- Holds the outer ring of a turning joint's bearing in the fixed link. One robot has five such joints, in neck and arms.
- Datum: the turning link's face, z = 0, with z toward the fixed link.
- Bearing: 40 x 52 x 7 mm, z 2.5 to 9.5. In a hanging arm the load pulls it toward z = 0. In the neck the head's 12 N push it the other way, and so does an arm raised overhead, with about 35 N when the hand holds 2 kg.
- Fixed link: a round recess of 76.4 mm, z 0.5 to 9.5, with holes for four 2.9 mm tapping screws on a 64 mm circle, at 45 degrees to x and y. The screws enter from z = 0. Behind the bearing the floor is sunk 0.3 mm further, 53 mm wide, so that the outer ring touches only the cap.
- Turning parts up to 43 mm in diameter pass on both sides of the bearing.
- In the neck, a cable bundle 8 mm wide passes 33 mm from the axis, at y = -33. It slides as the head turns, and at 90 degrees it leans about 60 degrees over the cap's face.
- Worst load: 10 N m of tilt, in a raised arm.
- Nothing may stand proud of z = 0.5.
- 250 a year, used indoors.

A disc of 76 mm, 9 mm thick, fills the recess. PA12 powder suits 250 pieces with a side notch and sunk holes, but a printed bore is too rough for a thin bearing, so the seat is bored afterwards.

The seat is 52.1 mm. The ring is bonded with 0.1 mm of play, because warm nylon would outgrow a press fit, and the bond bears the head in the neck, and the 35 N of an arm overhead, on 1,140 mm² of glue. A lip 2 mm thick takes the pull toward the turning link. Its 49 mm opening leaves 3 mm round the 43 mm parts.

The screw heads sit in counterbores on 6 mm of material and stay below the face. Tilt of 10 N m is hardest on the screws when it runs across a diagonal: two of them, 64 mm apart, then take about 156 N each. They reach 7 mm into the nylon, of which the point takes 2.3 mm; the other 4.7 mm of thread shears it at 3.6 MPa, about an eighth of what it bears.

A 9 mm notch, open at the rim, passes the neck's cables and leaves 2.4 mm of wall at the seat. On a square edge the cables would chafe as the head turns and they lean about 60 degrees over it, so the notch's edge on the face at z = 0.5 is rounded to a radius of 2 mm. The round ends 2 mm short of the lip's opening. All five caps have the notch, so there is one part to stock.

The model, in FreeCAD:

```python
"""Turn cap."""

import math
import FreeCAD as App
import Part
from FreeCAD import Vector

SEAM = 0.5  # between covers, and between links that turn on each other
BOND = 0.1  # play on a diameter for epoxy: warm nylon would outgrow a press fit on the large bearings
TURN_BEARING = (40, 52, 7)
TURN_CAP_D = 76
TURN_LIP = 2.5
TURN_DECK = TURN_LIP + TURN_BEARING[2]
TURN_CABLE = (0, -33)


def circle_of(d, count=4, first=45):
    return [(d / 2 * math.cos(a), d / 2 * math.sin(a)) for a in (math.radians(first + k * 360 / count) for k in range(count))]


HEADS = {"ISO4762": lambda d: ({2.5: 4.5, 3: 5.5, 4: 7, 5: 8.5, 6: 10}[d], d), "ISO7380": lambda d: (1.9 * d, 0.55 * d), "TAPPING": lambda d: (1.9 * d, 0.83 * d)}
CLEARANCE = {2.2: 2.6, 2.5: 2.9, 2.9: 3.4, 3: 3.4, 3.5: 4, 4: 4.5, 5: 5.5, 6: 6.6}


class Screws:
    """A set of like screws, driven along +z; their heads bear at seat on that axis."""

    def __init__(self, standard, d, seat, spots):
        self.standard = standard
        self.d = d
        self.seat = seat
        self.spots = spots


TURN_CAP_SCREWS = Screws("TAPPING", 2.9, 3.5, circle_of(64))


def cylinders(d, a, b, spots=((0, 0),)):
    return [Part.makeCylinder(d / 2, b - a, Vector(x, y, a)) for x, y in spots]


def oblong(width, height, r, at, a, b):
    x, y = at
    box = Part.makeBox(width, height, b - a, Vector(x - width / 2, y - height / 2, a))
    return box.makeFillet(r, [e for e in box.Edges if e.BoundBox.ZLength > (b - a) / 2])


def seat(d, z, depth, lead=0.5):
    """A round seat sunk from z, with its lead-in."""
    bore = Part.makeCylinder(d / 2, depth, Vector(0, 0, z - depth))
    return bore.fuse(Part.makeCone(d / 2, d / 2 + lead, lead, Vector(0, 0, z - lead)))


def head_room(screws):
    """The diameter of a counterbore for a screw's head."""
    return round(HEADS[screws.standard](screws.d)[0] + 0.9)


def clear(screws, through, sink):
    """Clearance holes, and counterbores that reach sink behind the heads."""
    holes = cylinders(CLEARANCE[screws.d], screws.seat, screws.seat + through, screws.spots)
    return holes + cylinders(head_room(screws), screws.seat - sink, screws.seat, screws.spots)


part = Part.makeCylinder(TURN_CAP_D / 2, TURN_DECK - SEAM, Vector(0, 0, SEAM))
part = part.makeChamfer(0.5, [e for e in part.Edges if e.CenterOfMass.z > TURN_DECK - 0.01])
part = part.cut(seat(TURN_BEARING[1] + BOND, TURN_DECK, TURN_BEARING[2]))
for tool in cylinders(TURN_BEARING[1] - 3, 0, TURN_LIP) + clear(TURN_CAP_SCREWS, 7, 4):
    part = part.cut(tool)
part = part.cut(oblong(9, 20, 4.4, (TURN_CABLE[0], TURN_CABLE[1] - 5.5), 0, 10)).removeSplitter()

# the neck's cables slide and lean over this edge of the notch
notch = [e for e in part.Edges if abs(e.CenterOfMass.z - SEAM) < 0.01 and abs(e.CenterOfMass.x) < 5 and e.CenterOfMass.y < -28]
result = part.makeFillet(2, notch)
Part.show(result)
```
